A mooring line pulls down on a floating model and may lean 20° any way, while the model turns freely above it. Please design the moving half of that swivel.

The ball's centre is the datum. The plastic seat is a 10 mm sphere that opens below through an 8 mm throat. The throat runs from 3 to 3.5 mm below the centre, then flares to 10 mm at the seat's underside, 4.5 mm below. Your part is dropped in from above through a 10 mm bore, so everything below the ball has to pass the throat.

A line spring hangs from it by a closed loop, 7 mm outside and of 1 mm wire, which is twisted open to thread it on. The loop must stay clear of the seat. The pull is 20 N at most. Only water lubricates it, for a week at a time. Yearly need: five.

Ball, neck and eye are one piece of stainless 316, turned from bar, so no joint can work loose under water. The ball is 9.9 mm across, 0.1 mm smaller than its seat.

The neck is 4 mm thick with 1.2 mm fillets. It just clears the throat's edge at 24°, which covers the 20° lean, and carries 20 / 12.6 = 1.6 MPa in straight pull.

Below the neck a 6 mm tail passes the 8 mm throat with 1 mm a side. It is milled to a flat lug 1.5 mm thick, so that the small loop can be threaded through. The 3 mm eye is 13.5 mm below the centre, well under the seat. Beside the eye about 4.2 mm² remains, or 5 MPa at 20 N. Both mouths of the eye are eased by 0.3 mm, since a sharp edge would wear the spring's wire.

The part in build123d (millimetres):

```python
"""Swivel ball. Ball, neck and mooring eye in one. Its origin is the ball's centre."""

from build123d import *

ON_TOP = (Align.CENTER, Align.CENTER, Align.MIN)
HANGING = (Align.CENTER, Align.CENTER, Align.MAX)
SMALL_LEAD_IN = 0.3
SEAT_D = 10
BALL_NECK_D, BALL_NECK_END, NECK_FILLET, TAIL_D, TAIL_END = 4, 8.5, 1.2, 6, 16.5
LUG_T, LUG_LENGTH, EYE_D, EYE_DOWN = 1.5, 6.5, 3, 13.5  # the tail is milled to a flat lug
BALL_PLAY = 0.1
BALL_R = (SEAT_D - BALL_PLAY) / 2
HALF_TURN = [Rot(0, 0, bearing) for bearing in (0, 180)]
EYE_MOUTHS = [turn * Pos(0, LUG_T / 2, -EYE_DOWN) * Rot(-90, 0, 0) for turn in HALF_TURN]

with BuildPart() as ball:
    Sphere(BALL_R)
    Cylinder(BALL_NECK_D / 2, BALL_NECK_END, align=HANGING)
    with Locations((0, 0, -BALL_NECK_END)):
        Cone(TAIL_D / 2, BALL_NECK_D / 2, (TAIL_D - BALL_NECK_D) / 2, align=HANGING)
    with Locations((0, 0, -TAIL_END)):
        Cylinder(TAIL_D / 2, TAIL_END - BALL_NECK_END - (TAIL_D - BALL_NECK_D) / 2, align=ON_TOP)
    fillet(ball.edges().filter_by(lambda edge: edge.geom_type == GeomType.CIRCLE and abs(edge.radius - BALL_NECK_D / 2) < 0.01), NECK_FILLET)
    with Locations((0, 0, -TAIL_END)), GridLocations(0, TAIL_D + LUG_T, 1, 2):
        Box(2 * TAIL_D, TAIL_D, LUG_LENGTH, align=ON_TOP, mode=Mode.SUBTRACT)
    with Locations(*EYE_MOUTHS):
        CounterSinkHole(EYE_D / 2, EYE_D / 2 + SMALL_LEAD_IN, LUG_T, counter_sink_angle=90)

result = ball.part
```
